- Job: hold a radio position tag out beside an overhead I-beam, where a passing robot reads it.
- Datum: middle of the beam's top face, with x across the beam. The top flange is 68 mm wide and the part lies on it.
- Two clips grip the flange from below, one each side. Each is 20 mm wide along the beam and is pulled up by an M8 bolt at x = ±43. Its heel presses up against the part from x = 51 to 56.
- The tag is a 30 mm disc, 6 mm thick and 6 g in mass. It hangs at x = 110, its top level with the beam's top face, on an M4 × 12 screw from below.
- Damp, dusty mine air.
- 40 a year.

The tag weighs almost nothing, so the clamping and the screw settle this part. A straight flat strip does the whole job: 20 mm wide like the clips, running from x = -56, where one clip's heel ends, to x = 120, just past the tag's screw. It is laser-cut from 8 mm S235 and zinc-plated against the damp, with no bends.

The tag takes 6 mm of its 12 mm screw. The other 6 mm goes into a thread in the strip, and at 8 mm thick the tip stays below the top face, so no nut is needed. The clip bolts pass through 9 mm holes at ±43, which leave 5.5 mm of steel on each side. The corners are rounded to 2 mm for the fitter's hands.

The model, in build123d:

```python
"""Tag arm. Is clipped onto the rail, and holds a position tag out beside it."""

import math
from build123d import *

SIDES = (-1, 1)  # aisle, wall
CLEARANCE = {3: 3.4, 4: 4.5, 5: 5.5, 6: 6.6, 8: 9, 10: 11, 12: 12.5}
HANGER_PLATE = (112, 50, 8)
CLIP_X = 43
TAG_AT = (110, 1550)
TAG_ARM_W = 20
HEAD = (Align.CENTER, Align.CENTER, Align.MAX)


def paired(points):
    return [(s * p[0], *p[1:]) for s in SIDES for p in points]


def outline(points, plane=Plane.XY):
    """A sketch through corners (x, y) or (x, y, radius)."""
    if sum(a[0] * b[1] - b[0] * a[1] for a, b in zip(points, points[1:] + points[:1])) < 0:
        points = points[::-1]
    with BuildSketch(plane) as sketch:
        Polygon(*[p[:2] for p in points], align=None)
        for x, y, radius in (p for p in points if len(p) == 3):
            fillet(sketch.vertices().sort_by_distance((x, y, 0))[0], radius)
    return sketch.sketch


def rectangle(xs, ys, radius=0, plane=Plane.XY):
    return outline([(xs[i], ys[j], radius)[:3 if radius else 2] for i, j in ((0, 0), (1, 0), (1, 1), (0, 1))], plane)


def circles(points, d, plane=Plane.XY):
    with BuildSketch(plane) as sketch:
        with Locations(*points):
            Circle(d / 2)
    return sketch.sketch


def cut(sketch, depth=None):
    """Cuts a sketch down from its plane, or right through."""
    extrude(sketch, amount=-depth if depth else 1000, both=not depth, mode=Mode.SUBTRACT)


def drill(points, d, depth=None, plane=Plane.XY, point=False):
    """Holes down from the plane; point leaves the drill's cone."""
    cut(circles(points, d, plane), depth)
    if point:
        with Locations(*[plane * Pos(*p, -depth) for p in points]):
            Cone(0, d / 2, d / 2 / math.tan(math.radians(59)), align=HEAD, mode=Mode.SUBTRACT)


with BuildPart() as part:
    extrude(rectangle((-HANGER_PLATE[0] / 2, TAG_AT[0] + TAG_ARM_W / 2), (-TAG_ARM_W / 2, TAG_ARM_W / 2), 2), HANGER_PLATE[2])
    drill(paired([(CLIP_X, 0)]), CLEARANCE[8])
    drill([(TAG_AT[0], 0)], 4)

result = part.part
```
